All heights run from the output face of this hollow shaft, which turns a gripper through 180° and is needed 600 times a year. Two opposed racks of module 1, 20°, with pitch lines 14 mm from the axis, lie between 21.5 and 43.5 mm and push with 770 N each; a bearing 35 × 47 × 7 sits at 5 to 12 mm, a four-point bearing 25 × 41 × 8 at 47 to 55 mm takes 1,500 N either way along the axis, and a fixed flange ends the room at 58.5 mm. A fixed 14.8 mm spindle inside has eight air grooves at 13 mm and every 5.6 mm above, parted by X-rings made for a 15 mm bore, and each channel at 8 bar must leave by the output face on a 10 mm radius, every 45°, into a block with a 44 mm seat and four M4 screws on a 14.5 mm radius. Two 4 mm dowels stand 4 mm out of the block, on opposite sides of the axis and midway between screws, one 14 mm and the other 15 mm from it. A dot on the body, 26.5 mm from the axis and square to the dowels' line at the start of the swing, on the left as one looks at the output face with the 15 mm dowel at the top, shows at which tooth the shaft goes into the racks, and needs a dot on the output face to match.

A 14 mm pitch radius at module 1 gives 28 teeth. They run from 26 to 47 mm, where their ends form the shoulder for the four-point bearing. With 17.5 mm in mesh the root stress is about 770/(17.5 × 1 × 0.35) = 126 MPa, which suits case-hardened 16MnCr5.

The shaft is turned from bar and then hobbed. A 25 mm neck, 14 mm long, lets a hob of up to 50 mm run out before the large journal.

Eight drillings rise from the output face inside the wall. They start at 2.5 mm, the four longest go on at 2 mm, and they leave 1.25 mm of steel outside them in the neck. Slots 1.5 mm wide open them to the bore, each in a shallow undercut that keeps its edges off the X-rings. The lands between are hardened and ground.

A circlip groove above the upper bearing takes the pull: 1,500 N on 42 mm² is 36 MPa.

CAD program (CadQuery, mm):

```python
"""Pinion."""

import math
import cadquery as cq

EDGE, LEAD_IN = 0.4, 0.8  # broken edges, and the chamfer that the large bearing is pressed over


def polar(r, angle):
    return r * math.cos(math.radians(angle)), r * math.sin(math.radians(angle))


MODULE, TEETH, BACKLASH, PRESSURE_ANGLE = 1, 28, 0.06, 20
PITCH_R, TOOTH = MODULE * TEETH / 2, math.pi * MODULE
BODY_H = 55
BIG_BEARING_BORE, BIG_BEARING_WIDTH = 35, 7
SMALL_BEARING_BORE, SMALL_BEARING_WIDTH = 25, 8
SMALL_SEAT_Z = 14.5
TIMING_MARK = (2, 0.3)  # diameter, depth
PINION_MARK_X = 19.5
COLLAR_D, COLLAR_H, ABUTMENT_D, BIG_JOURNAL_Z, PINION_NECK_D, PINION_BORE, BORE_LEAD = 44, 4.5, 38, 5, 25, 15, (0.55, 1.5)
SHIM, SHIM_D, SHAFT_CLIP_T, SHAFT_GROOVE_D, SHAFT_GROOVE_W, CLIP_MARGIN = 0.2, 30, 1.2, 23.9, 1.3, 1.7  # DIN 471 25 x 1.2; the shim is picked to leave no play, and lies on the inner ring only
BIG_JOURNAL_D = BIG_BEARING_BORE + 0.01
NECK_AT, HOB_ROOM = BIG_JOURNAL_Z + BIG_BEARING_WIDTH, 14  # a hob of up to 50 mm runs out in the neck
MESH_Z = BIG_JOURNAL_Z + BODY_H / 2
TEETH_AT, JOURNAL_Z = NECK_AT + HOB_ROOM, MESH_Z + SMALL_SEAT_Z  # the teeth run up to the small bearing, and their ends are its shoulder
CLIP_TOP = JOURNAL_Z + SMALL_BEARING_WIDTH + SHIM + SHAFT_CLIP_T
PINION_L = CLIP_TOP + CLIP_MARGIN
CHANNELS = 8
CHANNEL_ANGLES = [(k + 0.5) * 360 / CHANNELS for k in range(CHANNELS)]
LEVEL_0, LEVEL_PITCH = 13, 5.6
LEVELS = [LEVEL_0 + k * LEVEL_PITCH for k in range(CHANNELS)]
RISER_R, RISER_D, RISER_MOUTH_D, RISER_MOUTH_DEPTH, RISER_PAST = 10, 2, 2.5, 31, 1
PICKUP_D, PICKUP_W = 10, 1.5  # slots from the bore into the risers
UNDERCUT_D, UNDERCUT_RAMP = 15.6, 0.5  # keeps the slots' edges off the seals as the spindle goes in, and leaves each seal a hardened land 3.1 wide
HUB_R = 14.5
HUB_SCREW_HOLE = (3.3, 9.5, 4, 8.2)  # diameter, depth, thread, depth of thread
DOWEL_D = 4
DOWEL_DEEP = 5
DOWEL_SLIP = DOWEL_D + 0.03
HUB_SCREWS = [polar(HUB_R, 45 + 90 * k) for k in range(4)]
HUB_DOWELS = [(0, -14), (0, 15)]  # uneven, so that the output block fits one way only


def steps(z, rows, edge=EDGE):
    """The outline of a shaft that starts at z; each row is a diameter, where it ends, and its own chamfer if it has one. Outer corners are broken."""
    sizes, points = [0, *(row[0] for row in rows), 0], []
    for k, (d, end, *own) in enumerate(rows):
        c = own[0] if own else edge
        points += [(d / 2 - c, z), (d / 2, z + c)] if sizes[k] < d - 2 * c else [(d / 2, z)]
        points += [(d / 2, end - c), (d / 2 - c, end)] if sizes[k + 2] < d - 2 * c else [(d / 2, end)]
        z = end
    return points


def turned(outline):
    """The solid of a closed outline of (r, z) corners."""
    return cq.Workplane("XZ").polyline(outline).close().revolve(360, (0, 0, 0), (0, 1, 0))


def drilled(d, depth, tap=0, tap_depth=0, point=118):
    """A drilled hole with its point and its thread; it starts outside the face. depth: of the full diameter."""
    tip = depth + d / 2 / math.tan(math.radians(point / 2))
    thread = [(tap / 2, -1), (tap / 2, tap_depth), (d / 2, tap_depth)] if tap else [(d / 2, -1)]
    return turned([(0, -1), *thread, (d / 2, depth), (0, tip)])


def gear_section(section):
    """Draws the outline of the teeth on a workplane."""
    base, root, tip = PITCH_R * math.cos(math.radians(PRESSURE_ANGLE)), PITCH_R - 1.25 * MODULE, PITCH_R + MODULE

    def involute(r):
        a = math.acos(min(base / r, 1))
        return math.tan(a) - a

    def half(r):
        return math.degrees((TOOTH / 4 - BACKLASH / 2) / PITCH_R + involute(PITCH_R) - involute(r))

    step = 360 / TEETH
    section = section.moveTo(*polar(root, -half(base)))
    for k in range(TEETH):
        mid = k * step
        section = (
            section.lineTo(*polar(base, mid - half(base)))
            .threePointArc(polar(PITCH_R, mid - half(PITCH_R)), polar(tip, mid - half(tip)))
            .threePointArc(polar(tip, mid), polar(tip, mid + half(tip)))
            .threePointArc(polar(PITCH_R, mid + half(PITCH_R)), polar(base, mid + half(base)))
            .lineTo(*polar(root, mid + half(base)))
            .threePointArc(polar(root, mid + step / 2), polar(root, mid + step - half(base)))
        )
    return section.close()


pinion_outline = steps(0, [(COLLAR_D, COLLAR_H), (ABUTMENT_D, BIG_JOURNAL_Z, 0.2), (BIG_JOURNAL_D, NECK_AT, LEAD_IN), (PINION_NECK_D, TEETH_AT),
                           (2 * (PITCH_R + MODULE), JOURNAL_Z), (SMALL_BEARING_BORE, PINION_L)])

RISERS = [polar(RISER_R, angle) for angle in CHANNEL_ANGLES]
PICKUPS = [(*polar(RISER_R - PICKUP_D / 2, angle), z) for angle, z in zip(CHANNEL_ANGLES, LEVELS)]

# the bore from the top down, with an undercut at each level
bore = [(PINION_BORE / 2 + BORE_LEAD[0], PINION_L), (PINION_BORE / 2, PINION_L - BORE_LEAD[1])]
for z in reversed(LEVELS):
    bore += [(PINION_BORE / 2, z + PICKUP_W / 2 + UNDERCUT_RAMP), (UNDERCUT_D / 2, z + PICKUP_W / 2),
             (UNDERCUT_D / 2, z - PICKUP_W / 2), (PINION_BORE / 2, z - PICKUP_W / 2 - UNDERCUT_RAMP)]
bore.append((PINION_BORE / 2, 0))

pinion = turned(pinion_outline + bore)

# teeth
gaps = gear_section(cq.Workplane("XY").workplane(offset=TEETH_AT).circle(PITCH_R + 2 * MODULE)).extrude(JOURNAL_Z - TEETH_AT)
pinion = pinion.cut(gaps)

# groove for the clip
pinion = pinion.cut(
    cq.Workplane("XY")
    .workplane(offset=CLIP_TOP - SHAFT_GROOVE_W)
    .circle(SHIM_D / 2)
    .circle(SHAFT_GROOVE_D / 2)
    .extrude(SHAFT_GROOVE_W)
)

# risers: deep holes in two steps, the drillings from the face and those that go on from there with the finer drill
for (x, y), z in zip(RISERS, LEVELS):
    depth = z + RISER_PAST
    pinion = pinion.cut(drilled(RISER_MOUTH_D, min(depth, RISER_MOUTH_DEPTH)).translate((x, y, 0)))
    if depth > RISER_MOUTH_DEPTH:
        pinion = pinion.cut(drilled(RISER_D, depth - RISER_MOUTH_DEPTH).translate((x, y, RISER_MOUTH_DEPTH)))

for x, y, z in PICKUPS:
    pinion = pinion.cut(cq.Workplane("XY", origin=(x, y, z - PICKUP_W / 2)).circle(PICKUP_D / 2).extrude(PICKUP_W))

# holes in the face of the collar
for hole, spots in [
    (HUB_SCREW_HOLE, HUB_SCREWS),
    ((DOWEL_SLIP, DOWEL_DEEP), HUB_DOWELS),
    (TIMING_MARK, [(PINION_MARK_X, 0)]),
]:
    for x, y in spots:
        pinion = pinion.cut(drilled(*hole).translate((x, y, 0)))

result = pinion
```
